Half of a robot's camera housing, split at x = 0; the other half closes it for good. Datum: where the tilt axis (x) crosses the pan axis (z). The lens looks toward -y.

The camera board is 25 x 25 x 1.2 mm, front face at y = -14.5, centred at z = 34. The picture must stay level within 1°. The lens barrel is 13 mm across at z = 34, and a microphone listens forward at z = 46. The 3.2 mm lead leaves rearward at z = 19; its 6 mm collar, ending at y = 3.6, must take a tug.

A 3 mm pin, from x = 12.5 to -3.5, carries this half in a fork whose ear begins at x = 10.5 and whose floor is at z = -4.5. Tilt must end at 34° up, on that floor. A 1 mm visor is glued on the front round the lens and should lie below the surface. Students handle it daily. 2,000 a year.

Splitting the housing through the lens puts half of every opening in each shell. The lens and microphone holes then need no slides. Carried on round into the 1 mm tongue of the step, the lead's hole would narrow from 3.6 to 3 mm at its mouth and lock on the core. So the tongue is notched straight through there, 3.6 mm wide, and a plain two-plate mould does it. I use ABS, which cements well, with walls of 2.1 mm and 1.4 mm behind the visor. An inside that followed the visor's planes past its outline would leave 3.6 mm at the chin and up to 4.7 mm low on the cheek, and a ceiling that ran straight on under the crest 4.2 mm. All three would sink. So the inside follows those planes only behind the recess and 1.4 to 1.8 mm round it, and the ceiling rises with the crest. The tongue of the step rises too. I ask the other half's designer for the same inside, and for a groove that follows the tongue with 0.1 mm of play.

The halves meet on a 1 mm step along the bottom, back and top; down the front they butt, and the visor bridges the joint round the lens. Three posts carry 2.2 mm pegs that press into the other shell and hold it while the cement sets. The tilt pin, pressed 0.04 mm tight in the knuckle, crosses the joint as well.

The board slides into a 1.4 mm slot between two ribs. Stops 20 mm apart stand 0.1 mm off its edge, so it can roll by only about half a degree. The lead's hole is 3.6 mm, and the 6 mm collar can't pass it.

Below, a neck ends in a knuckle of 3 mm radius with a flat heel, which lands on the fork's floor at 34°. The front recess is 2.2 mm deep at its sill and leaves the visor 1.2 mm below the surface there. Above the sill the front leans back and the recess's floor doesn't, so under the brow 1.2 to 1.4 mm is left, and the visor lies at least 0.2 mm below the surface. With 1.8 mm at the sill it would stand up to 0.17 mm proud under the brow. I ask the visor's designer to draw its back to this floor, 2.2 mm down at the sill, or its wings strike the recess's rear edge; the other half needs the same recess.

The part in build123d (millimetres):

```python
"""Left camera shell."""

import functools
import math
from build123d import *

DRAFT = 1
CAMERA_WALL, VISOR_WALL, CAMERA_STEP = 2.1, 1.4, 1
SHELL_POSTS = ((-20.5, 19), (-6, 46), (5, 30))
SHELL_POST_D = 3
SHELL_PEG = (2.2, 4)
CLIP_TOP = -7.5
FORK_W = 25
FORK_EAR = 2
FORK_FLOOR = 3
TILT_PIN_D = 3
LENS_Z, LENS_D, MIC_Z = 34, 13, 46
CAMERA_CORNERS = dict(chin=(0, -32, 17), lip=(0, -32, 24), brow=(0, -30.5, 55.5), jaw=(16, -27.5, 17), foot=(0, -28, 12.5), foot_side=(16, -23.5, 12.8),
                      heel=(0, 3, 12.5), heel_side=(16, 2, 12.8), nape=(0, 12.5, 21), nape_side=(16.5, 10.5, 21), back=(0, 13, 35), back_side=(18, 11, 35),
                      crown=(0, 5, 51.5), crown_side=(15.5, 3.5, 51.3), temple=(19.3, -12, 51.5), eye=(18.8, -23.5, 46.5), brow_side=(14.5, -26.5, 54.7),
                      visor_top=(16.6, -24, 46), visor_tip=(16.3, -17, 36), visor_foot=(13.6, -26.5, 25))
VISOR_DEPTH = 2.2  # at the sill; less is left under the brow, where the front leans back
VISOR_SILL = 24.5
VISOR_BEVEL = (1.8, 1)
VISOR_BROW, VISOR_WING = ((25, 48), (0, 42.5)), ((-29.1, 21), (-16.5, 36), (-24, 48))
CREST_STEPS = ((14.3, 0.5, -4, 1), (13.2, 1.5, -5, 2.1))      # half width, set-back, rear end, height
TILT_RANGE, TILT_KNUCKLE_R = (-34, 50), 3
TILT_PIN_PRESS = 0.04
TILT_WASHER = (3.2, 6, 0.8)
KNUCKLE_HALF = FORK_W / 2 - FORK_EAR - TILT_WASHER[2]
LEAD_Z = 19
LEAD_D = 3.2
NECK_SECTIONS = (((-5, 13.4), (-5, 6.5), (5, 6.5), (5, 15.5), (2.5, 13.4)), ((-2.6, 7), (-2.6, 0), (2.6, 0), (2.6, 7)))
CAMERA_BOARD, CAMERA_BOARD_Y = 25, -14.5
CAMERA_RIB_T, CAMERA_RIB_L, CAMERA_STOP_W, CAMERA_BOARD_PLAY = 1.2, 20, 5, 0.1


def rounded_outline(corners):
    """A face through corners (u, v) or (u, v, radius)."""
    with BuildSketch(mode=Mode.PRIVATE) as outline:
        points = [c[:2] for c in corners]
        area = sum(a[0] * b[1] - a[1] * b[0] for a, b in zip(points, points[1:] + points[:1]))
        Polygon(*(points if area > 0 else points[::-1]), align=None)
        for u, v, *radius in corners:
            if radius and radius[0]:
                fillet(outline.vertices().sort_by_distance((u, v, 0))[0], radius[0])
    return outline.sketch


def both_sides(half):
    """The corners of a whole outline from those of its +x half."""
    return [*half, *((-u, *rest) for u, *rest in reversed(half) if u)]


def block(x, y, z):
    """A box between the given limits."""
    return Solid.make_box(x[1] - x[0], y[1] - y[0], z[1] - z[0], Plane(origin=(x[0], y[0], z[0])))


def turned(profile):
    """A solid of revolution about z from corners (r, z)."""
    with BuildPart(mode=Mode.PRIVATE) as part:
        with BuildSketch(Plane.XZ):
            add(rounded_outline(profile))
        revolve(axis=Axis.Z)
    return part.part


def facet(*names):
    """The plane through three of the camera's corners, facing outward."""
    a, b, c = (Vector(CAMERA_CORNERS[n]) for n in names)
    normal = (b - a).cross(c - a).normalized()
    return Plane(origin=a, z_dir=normal if normal.dot(a - Vector(0, -8, 34)) > 0 else -normal)


SHELL_FACETS = (("jaw", "temple", "nape_side"), ("chin", "lip", "jaw"), ("brow", "brow_side", "lip"), ("chin", "jaw", "foot"), ("foot", "foot_side", "heel"),
                ("heel", "heel_side", "nape"), ("nape", "nape_side", "back"), ("back", "back_side", "crown"), ("crown", "brow", "brow_side"),
                ("brow_side", "eye", "temple"), ("temple", "crown_side", "back_side"), ("brow_side", "temple", "crown_side"))
VISOR_FACETS = (facet("chin", "lip", "jaw").offset(-VISOR_DEPTH), facet("visor_top", "visor_tip", "visor_foot"))


def faceted(planes, start=0):
    """The left half of what lies within the planes."""
    with BuildPart(mode=Mode.PRIVATE) as solid:
        add(block((start, 30), (-40, 25), (5, 65)))
        for plane in planes:
            split(bisect_by=plane, keep=Keep.BOTTOM)
    return solid.part


def visor_field(inset=0):
    """The visor's outline: a V under the brow, and a pointed wing on each cheek."""
    with BuildPart(mode=Mode.PRIVATE) as field:
        with BuildSketch(Plane.XZ.offset(14)):
            add(rounded_outline(both_sides([(0, VISOR_SILL + inset), (25, VISOR_SILL - 0.25 + inset), *((x, z - inset) for x, z in VISOR_BROW)])))
        extrude(amount=25)
        with BuildSketch(Plane.YZ):
            add(rounded_outline([(-39, VISOR_WING[0][1]), *((y - 1.5 * inset, z) for y, z in VISOR_WING), (-39, VISOR_WING[-1][1])]))
        extrude(amount=25, both=True, mode=Mode.INTERSECT)
    return field.part


def visor_bevels():
    """The bevels round the visor's recess, along its sill and along the wing."""
    width, depth = VISOR_BEVEL

    def bevel(face, start, end, way):
        a, b = (face.intersect(Axis(point, way)) for point in (start, end))
        away = face.z_dir.cross(b - a).normalized()
        return Plane(origin=a + away * width, z_dir=away * depth - face.z_dir * width)

    front, cheek = facet("chin", "lip", "jaw"), facet("jaw", "temple", "nape_side")
    sill = bevel(front, (25, 0, VISOR_SILL - 0.25), (0, 0, VISOR_SILL), (0, 1, 0))
    wing = [bevel(cheek, (0, *b), (0, *a), (1, 0, 0)) for a, b in zip(VISOR_WING, VISOR_WING[1:])]
    brow = Plane(origin=(0, 0, VISOR_BROW[1][1]), z_dir=(VISOR_BROW[1][1] - VISOR_BROW[0][1], 0, VISOR_BROW[0][0]))
    return [faceted([sill, -front.offset(-depth), Plane.XY.offset(LENS_Z)], -1), faceted([*wing, -cheek.offset(-depth), brow])]


def crest(wall=0):
    """The left half of the crest's two steps, or of what lies that wall's thickness inside them."""
    roof, brow = facet("crown", "brow", "brow_side"), facet("brow", "brow_side", "lip")
    return [faceted([roof.offset(height - wall), -roof.offset(-1 - wall), brow.offset(-set_back - wall), Plane.YZ.offset(half - wall),
                     Plane(origin=(0, rear - wall, 0), z_dir=(0.03, 1, 0))]) for half, set_back, rear, height in CREST_STEPS]


@functools.cache
def camera_room():
    # The left half of the head's inside, less the ribs that hold the camera's board
    with BuildPart(mode=Mode.PRIVATE) as room:
        add(faceted([facet(*names).offset(-CAMERA_WALL) for names in SHELL_FACETS]))
        add(crest(CAMERA_WALL))
        # The wall steps in only behind the visor's recess and just round it, so that chin and cheek don't sink
        add(visor_field(-VISOR_WALL) - faceted([p.offset(-VISOR_WALL) for p in VISOR_FACETS], -1), mode=Mode.SUBTRACT)
        with BuildSketch(Plane.YZ.offset(CAMERA_BOARD / 2 - 1.5)):
            with Locations((CAMERA_BOARD_Y + 0.6, LENS_Z)):
                with GridLocations(2.6, 0, 2, 1):
                    Rectangle(CAMERA_RIB_T, CAMERA_RIB_L)
        extrude(amount=10, taper=-DRAFT, mode=Mode.SUBTRACT)
        # A stop across each end of the slot meets the board's edge, so that the module can't roll about its lens
        with BuildSketch(Plane.YZ.offset(CAMERA_BOARD / 2 + CAMERA_BOARD_PLAY)):
            with Locations((CAMERA_BOARD_Y + 0.6, LENS_Z)):
                with GridLocations(0, CAMERA_RIB_L, 1, 2):
                    Rectangle(CAMERA_STOP_W, CAMERA_RIB_T)
        extrude(amount=10, taper=-DRAFT, mode=Mode.SUBTRACT)
    return room.part


def camera_openings():
    """For the lens, the microphone and the cable."""
    along = lambda d, z, y, way: Solid.make_cylinder(d / 2, 15, Plane(origin=(0, y, z), x_dir=(1, 0, 0), z_dir=(0, way, 0)))
    return [along(LENS_D + 0.2, LENS_Z, -22, -1), along(3, MIC_Z, -22, -1), along(LEAD_D + 0.4, LEAD_Z, 4, 1)]


def camera_neck():
    """The left half of the neck, and of the knuckle with the heel that ends the tilt."""
    floor = CLIP_TOP + FORK_FLOOR
    heel = [tuple(Vector(c).rotate(Axis.Z, -TILT_RANGE[0]))[:2] for c in ((2.6, floor), (5.8, floor), (5.8, floor + 1.6))]
    with BuildPart(mode=Mode.PRIVATE) as neck:
        for corners in (*NECK_SECTIONS, [(0, 3.5), (0, -2), *heel]):
            with BuildSketch(Plane.YZ):
                add(rounded_outline(corners))
            extrude(amount=KNUCKLE_HALF, taper=0.6)
        with BuildSketch(Plane.YZ):
            Circle(TILT_KNUCKLE_R)
        extrude(amount=KNUCKLE_HALF, taper=0.6)
    return neck.part


def neck_coring():
    """The pocket in the neck, and the bore for the tilt pin."""
    with BuildPart(mode=Mode.PRIVATE) as coring:
        with BuildSketch(Plane.YZ):
            add(rounded_outline(both_sides([(0.8, 3.2), (0.8, 8.2), (3.3, 8.2), (3.3, 12.2)])))
        extrude(amount=KNUCKLE_HALF - 1.8, taper=0.6)
        with BuildSketch(Plane.YZ):
            Circle((TILT_PIN_D - TILT_PIN_PRESS) / 2)
        extrude(amount=KNUCKLE_HALF)
    return coring.part


def camera_step(play=0):
    # The step on which the halves are cemented
    planes = [facet(*names).offset(play - CAMERA_STEP - 0.1) for names in SHELL_FACETS] + [p.offset(play - VISOR_WALL - 0.2) for p in VISOR_FACETS]
    with BuildPart(mode=Mode.PRIVATE) as step:
        for piece in (faceted(planes), *crest(CAMERA_STEP + 0.1 - play)):  # it rises under the crest
            extrude(piece.faces().sort_by(Axis.X)[0], amount=CAMERA_STEP + play)
    return step.part


@functools.cache
def camera_half():
    with BuildPart() as shell:
        add(faceted([facet(*names) for names in SHELL_FACETS]))
        add(visor_field() - faceted(VISOR_FACETS, -1), mode=Mode.SUBTRACT)
        add(visor_bevels(), mode=Mode.SUBTRACT)
        add(crest())
        add(camera_neck())
        add([camera_room(), neck_coring()], mode=Mode.SUBTRACT)
        add(camera_openings(), mode=Mode.SUBTRACT)
    return shell.part


def shell_posts(d, draft=0.6):
    # Posts from the left wall to the middle plane; the pegs of the left ones press into the right ones
    with BuildPart(mode=Mode.PRIVATE) as posts:
        with BuildSketch(Plane.YZ):
            with Locations(*SHELL_POSTS):
                Circle(d / 2)
        extrude(amount=20, taper=-draft)
        add(camera_room(), mode=Mode.INTERSECT)
    return posts.part


def shell_pegs(d, length):
    tip = d / 2 - length * math.tan(math.radians(0.6))
    return [Location((0, *at), (0, -90, 0)) * turned([(0, 0), (d / 2, 0), (tip, length - 0.4), (tip - 0.3, length), (0, length)]) for at in SHELL_POSTS]


with BuildPart() as shell:
    add(camera_step())
    extrude(camera_room().faces().sort_by(Axis.X)[0], amount=CAMERA_STEP, mode=Mode.SUBTRACT)
    # The lead's notch goes straight through the tongue, where a round hole would lock on the core
    add(block((-2 * CAMERA_STEP, 0), (4, 19), (LEAD_Z - LEAD_D / 2 - 0.2, LEAD_Z + LEAD_D / 2 + 0.2)), mode=Mode.SUBTRACT)
    add([camera_half(), shell_posts(SHELL_POST_D)])
    add(shell_pegs(*SHELL_PEG))

result = shell.part
```
